Six rigid plastic clamps hold down the glass bed of a 3D printer, and each needs a soft piece between its lip and the glass. The lip has a straight edge about 80 mm long and overlaps the 1,100 mm round glass by 7 mm, 1.6 mm above its surface. The glass has a 0.8 mm chamfer round its rim. Each clamp should press with some 50 N, without a hard point that could start a crack, and keep doing so with the glass at 70 °C. The piece is fixed to the lip before the clamp goes on. We use 60 a year.

EPDM stands 70 °C for years and stays springy, so it suits a pad that is always squeezed. It is 2 mm thick in a 1.6 mm gap, which compresses it by 0.4 mm or 20 %. Over a pad of 40 x 5 mm, 50 N would be 0.25 MPa. A soft rubber of 40 Shore A, with a modulus of 1.5 MPa, gives 0.3 MPa at that squeeze if its faces can slide. Here one face is glued and the other grips the glass, which makes so flat a strip about three times as stiff: 0.93 MPa, or 190 N. So a 40 mm pad would press almost four times too hard. This one is 14 mm long, and the rubber can bulge more freely toward its ends, which gives 0.73 MPa over 70 mm², or 51 N; the exact force depends on the hardness and is to be tested.

The 5 mm width fits on the 7 mm lap. Bonded 0.5 mm behind the lip's edge, the pad ends at 548.5 mm radius and stays off the chamfer, which begins at 549.2. The glass curves away by only 7² / 1,100 = 0.045 mm at the ends of the pad, so a straight strip will do.

It is laser cut from sheet, with 1 mm corner radii, and glued on.

CAD program (CadQuery, mm):

```python
"""Clamp pad."""

import cadquery as cq

PAD_L = 14  # sets the force: about 50 N when squeezed by 0.4 mm
PAD_W = 5
PAD_T = 2

result = (
    cq.Workplane("XY")
    .box(PAD_L, PAD_W, PAD_T, centered=(True, True, False))
    .edges("|Z")
    .fillet(1)
)
```
